Wheel centre for a small two-wheel-drive robot, 400 a year. It joins a gearmotor's shaft to a rubber tyre.

All lengths run back from the shaft's tip:
- Shaft: 2.97 mm across, with a flat 1 mm from its axis over the last 10 mm.
- A 4.6 mm retaining ring ends 11.5 mm back.
- The gearbox, 16 mm across, has its front face 13 mm back, and the motor starts 28 mm back.
- The shaft's bush ends 12 mm back. The tyre's middle should lie as near to it as possible.
- Tyre: silicone, 19 mm wide, 30 mm outside, with a 20.5 mm bore that is to be stretched to 22 mm. It must not creep sideways.
- Torque 51 mN m at stall; radial load 15 N; 790 rpm.
- The hub must come off the shaft with hand tools.

To bring the tyre close to the bush, the hub has to surround the gearbox. A 17.5 mm hollow, 11 mm deep, clears the gearbox by 0.75 mm all round and the retaining ring by 1 mm. The tyre's middle then stands 1 mm beyond the bush.

It is a round part with a close 3 mm bore, so it is turned from 6061-T6 bar and reamed last. The tyre's seat is 22 mm across between two 27 mm flanges, 19 mm apart. Their edges are chamfered so that the tyre can roll over them uncut.

An M4 set screw, 8 mm long, bears on the shaft's flat at the middle of the 10 mm bore. It sits 2 mm below the seat, clear of the tyre. Its hole is drilled flat-bottomed and stops short of the bore's far wall, so the shaft is backed along its whole length.

The outer face has six shallow blind holes.

CAD program (CadQuery, mm):

```python
"""Hub. Axis along z, from the hollow face outward."""

from math import radians, tan
import cadquery as cq

TYRE_W = 19
FLANGE_D, FLANGE_T, HUB_CHAMFER = 27, 1, 0.3
HUB_W = TYRE_W + 2 * FLANGE_T
SEAT_D = 22
HOLLOW_D = 17.5
HOLLOW_DEPTH = 11
BORE_D = 3  # H7, for the gearmotor's 3 mm D-shaft
FACE_HOLES, FACE_HOLE_D, FACE_HOLE_CIRCLE, FACE_HOLE_START = 6, 3.5, 15.5, 30
FACE_HOLE_DEPTH, DRILL_POINT = 2.5, 118
SHAFT_FLAT = 1
SET_D = 4
SET_PITCH = 0.7
SET_Z = 16
SET_RUN_OUT = 1.5 * SET_PITCH
SET_TAP_END = SHAFT_FLAT - SET_RUN_OUT
SET_DRILL_END = SET_TAP_END - SET_RUN_OUT  # a flat drill stops short of the bore's far wall, which backs the shaft all along


def drilled(d, depth):
    """A blind hole down from z = 0, with the drill's point."""
    return (
        cq.Workplane("XZ")
        .polyline([(0, 0), (0, -depth - d / 2 / tan(radians(DRILL_POINT / 2))), (d / 2, -depth), (d / 2, 0)])
        .close()
        .revolve(360, (0, 0, 0), (0, 1, 0))
    )


rim, root, room, bore, c = FLANGE_D / 2, SEAT_D / 2, HOLLOW_D / 2, BORE_D / 2, HUB_CHAMFER
face_hole = drilled(FACE_HOLE_D, FACE_HOLE_DEPTH).val()
face_holes = (
    cq.Workplane("XY", origin=(0, 0, HUB_W))
    .polarArray(FACE_HOLE_CIRCLE / 2, FACE_HOLE_START, 360, FACE_HOLES)
    .eachpoint(lambda loc: face_hole.moved(loc), useLocalCoordinates=True)
)
set_plane = cq.Workplane("YZ", origin=(root, 0, SET_Z))
set_drill = set_plane.circle((SET_D - SET_PITCH) / 2).extrude(-(root - SET_DRILL_END))
set_tap = set_plane.circle(SET_D / 2).extrude(-(root - SET_TAP_END))

hub = (
    cq.Workplane("XZ")
    .polyline([(room, 0), (rim, 0), (rim, FLANGE_T), (root, FLANGE_T), (root, HUB_W - FLANGE_T), (rim, HUB_W - FLANGE_T), (rim, HUB_W),
               (bore, HUB_W), (bore, HOLLOW_DEPTH), (room, HOLLOW_DEPTH)])
    .close()
    .revolve(360, (0, 0, 0), (0, 1, 0))
    # the flanges' rims, both ends of the bore and the mouth of the hollow
    .edges("%CIRCLE")
    .filter(lambda e: e.radius() > root + c or e.radius() < bore + c or e.Center().z < c)
    .chamfer(c)
    .cut(face_holes)
    .cut(set_drill)
    .cut(set_tap)
)

result = hub
```
